An infrared emitter is the foremost point of a toy-sized robot and gets bumped with 30 N; this part must keep that force off its solder legs, and also shade a photodiode beside it. It fits against the underside of a 1.6 mm circuit board. From the board's M3 screw hole, x forward and y left, the rear of the emitter's flange is at (7.5, 0.5), that of the photodiode at (3.5, -9), and a free 3.2 mm hole at (8, -14.5). The board's front edge is at x = 13, and a nut at (0, 16) needs 4 mm round it. Both eyes are 5 mm in diameter with 5.8 x 1 mm flanges, and their axes lie 3.4 mm below the board. The emitter is 8.6 mm long, the photodiode 7 mm. Their legs, 2.54 mm apart, bend up 1.5 mm behind the flanges. We need 3,000 a year.

Two troughs under a thin plate hold the eyes, and ABS moulding forms the small slots in one shot.

Each trough has a slot for the eye's flange. Behind it the trough narrows to 3.6 mm, which clears the legs but stops the flange. A 30 N bump bears on about 11 mm², under 3 MPa. The force then passes to the board through the screw and a 3 mm peg in the free hole, which also stops the cradle from turning.

The photodiode ends about 2 mm inside its trough, so the trough is its hood. The ABS must be coloured with carbon black, because natural ABS lets infrared through. The emitter stands out in front.

The troughs and slots are open toward the board, so the mould needs no slides. The front leans back 4 degrees, because the two mould halves shut on each other there across the trough mouths. The other walls have 1 degree of draft, except the screw hole and the peg, which are short enough to draw straight.

CAD program (build123d, mm):

```python
"""Eye cradle. Screwed under the sensor board.
x is forward, y left and z up. The board's M3 screw hole is at (32, 32), and z = 0 is the board's underside."""

import math
from build123d import *

UP = (Align.CENTER, Align.CENTER, Align.MIN)
GRID = 8
FRONT_X = 4 * GRID
FRONT_SCREW_Y, SENSOR_SCREW_Y = 4 * GRID, 6 * GRID
LEAD_IN = 0.3
DRAFT = 1
BOARD_HOLE = 3.2
SENSOR_FRONT = 45
SENSOR_HOLES = [(FRONT_X, FRONT_SCREW_Y), (FRONT_X, SENSOR_SCREW_Y), (40, 17.5)]
EYE_D = 5
EYE_FLANGE = 5.8
EYE_FLANGE_T = 1
EYE_DROP = 3.4  # the emitter's axis from the board
EMITTER_X = 39.5
EMITTER_Y = 32.5
NEAR_X, NEAR_Y = 35.5, 23
BOARD_EYES = [(EMITTER_X, EMITTER_Y), (NEAR_X, NEAR_Y)]
CRADLE_REAR, CRADLE_RIGHT, CRADLE_LEFT, CRADLE_WALL, CRADLE_R = 28, 15, 38, 1.6, 1
EYE_PLAY, LEG_ROOM, LEG_ROOM_L, PEG_D, PEG_H = 0.1, 3.6, 2, 3, 1.2
CRADLE_LEAN = 4  # degrees on its front, where the mould's halves shut on each other across the troughs' mouths


def trough(width, rear, front, y):
    """A round-bottomed body about an eye's axis, from the board's underside down, with draft on its sides and ends."""
    r, lean = width / 2, EYE_DROP * math.tan(math.radians(DRAFT))
    with BuildPart() as body:
        with BuildSketch(Plane.YZ.offset(rear - 1)):
            with BuildLine():
                ThreePointArc((y - r, -EYE_DROP), (y, -EYE_DROP - r), (y + r, -EYE_DROP))
                Polyline((y + r, -EYE_DROP), (y + r + lean, 0), (y - r - lean, 0), (y - r, -EYE_DROP))
            make_face()
        extrude(amount=front - rear + 2)
        with BuildSketch():
            with Locations(((rear + front) / 2, y)):
                Rectangle(front - rear, 2 * width)
        extrude(amount=-EYE_DROP - width, taper=DRAFT, mode=Mode.INTERSECT)
    return body.part


def cradle_front():
    """The plane of the cradle's front, which leans back from the sensor board's edge."""
    return Plane(Location((SENSOR_FRONT, 0, 0), (0, 90 + CRADLE_LEAN, 0)))


with BuildPart() as cradle:
    with BuildSketch():
        with Locations(((CRADLE_REAR + SENSOR_FRONT) / 2, (CRADLE_RIGHT + CRADLE_LEFT) / 2)):
            Rectangle(SENSOR_FRONT - CRADLE_REAR, CRADLE_LEFT - CRADLE_RIGHT)
    extrude(amount=-CRADLE_WALL, taper=DRAFT)
    split(bisect_by=cradle_front(), keep=Keep.BOTTOM)
    fillet(cradle.edges().filter_by_position(Axis.Z, -CRADLE_WALL + 0.1, -0.1), CRADLE_R)
    for x, y in BOARD_EYES:
        add(trough(EYE_D + 2 * CRADLE_WALL, x - LEG_ROOM_L - 0.75 * CRADLE_WALL, SENSOR_FRONT + 1, y))
        split(bisect_by=cradle_front(), keep=Keep.BOTTOM)
        add(trough(EYE_D + EYE_PLAY, x + EYE_FLANGE_T / 2, SENSOR_FRONT + 1, y), mode=Mode.SUBTRACT)
        add(trough(EYE_FLANGE + EYE_PLAY, x - EYE_PLAY, x + EYE_FLANGE_T + 2 * EYE_PLAY, y), mode=Mode.SUBTRACT)
        add(trough(LEG_ROOM, x - LEG_ROOM_L, x + EYE_FLANGE_T / 2, y), mode=Mode.SUBTRACT)
    with Locations(SENSOR_HOLES[0]):
        Hole(BOARD_HOLE / 2, CRADLE_WALL)
    with Locations(SENSOR_HOLES[2]):  # a peg in the board's third hole clocks it
        Cylinder(PEG_D / 2, PEG_H, align=UP)
    chamfer(cradle.edges().group_by(Axis.Z)[-1], LEAD_IN)

result = cradle.part
```
